- The visible column between a shower wall and the valve's handle. It must match the bright chromed parts at both ends.
- Datum: its front end, which meets the back of a 34 mm collar. The collar's part has an M24 × 1.5 outside thread reaching 10 mm back.
- From 10 mm back, a tube with the same thread screws in and carries everything. When shortened for a shallow wall, its 25 mm foot begins 43 mm back.
- The tiles then lie 56 mm back, and the column mustn't touch them.
- A cover plate with a 30.2 mm bore slides along the outside. Its O-ring, 30 × 2 mm in a groove of 33.1 mm floor, must go on without damage and be squeezed 10 to 25%.
- Side load: 250 N, 49 mm in front of the datum.
- 12,000 a year.

The plate's bore and O-ring call for a smooth 30 mm outside, which squeezes the cord 22%. A length of 54 mm stops 2 mm short of the nearest tiles.

It is turned from hollow C360 brass bar, because a solid one would lose most of its metal. It is then polished and chromed. One M24 × 1.5 thread from the front takes both the collar's part and the tube, with 3 mm of wall outside it.

The last 12 mm is bored to 25.4 mm, so that the foot of a shortened tube enters with 1 mm to spare at its front. The wall there is 2.3 mm.

The rear edge tapers by 0.5 mm over 1.5 mm. In its groove the O-ring stands 0.45 mm inside the sleeve's surface, so it meets a slope and not a corner.

Bending is slight: 250 N × 59 mm on about 1,560 mm³ is 9 MPa.

CAD program (FreeCAD, mm):

```python
"""Sleeve, drawn from its rear end at z = 0; the brief's datum, its front end, is at z = 54."""

import FreeCAD as App
import Part
from FreeCAD import Vector

EDGE = 0.3
THREAD_D = 24
THREAD_CHAMFER = 1
VALVE_DEPTH, MOST_SAWN = 26, 25
TUBE_FOOT_L = 14
SLEEVE_D, SLEEVE_L = 30, 54
SLEEVE_LEAD, FOOT_ROOM_D = 1.5, 25.4  # lead-in for the O-ring; room for the foot of a sawn tube
SLEEVE_AT = 2
TUBE_AT = -VALVE_DEPTH
FOOT_ROOM_L = TUBE_AT + MOST_SAWN + TUBE_FOOT_L + THREAD_CHAMFER - SLEEVE_AT

half = [
    Vector(FOOT_ROOM_D / 2 + EDGE, 0, 0),
    Vector(SLEEVE_D / 2 - SLEEVE_LEAD / 3, 0, 0),
    Vector(SLEEVE_D / 2, 0, SLEEVE_LEAD),
    Vector(SLEEVE_D / 2, 0, SLEEVE_L),
    Vector(THREAD_D / 2 + EDGE, 0, SLEEVE_L),
    Vector(THREAD_D / 2, 0, SLEEVE_L - EDGE),
    Vector(THREAD_D / 2, 0, FOOT_ROOM_L + (FOOT_ROOM_D - THREAD_D) / 2),
    Vector(FOOT_ROOM_D / 2, 0, FOOT_ROOM_L),
    Vector(FOOT_ROOM_D / 2, 0, EDGE),
]

profile = Part.Face(Part.makePolygon(half + half[:1]))
sleeve = profile.revolve(Vector(0, 0, 0), Vector(0, 0, 1), 360)

result = sleeve
Part.show(result)
```
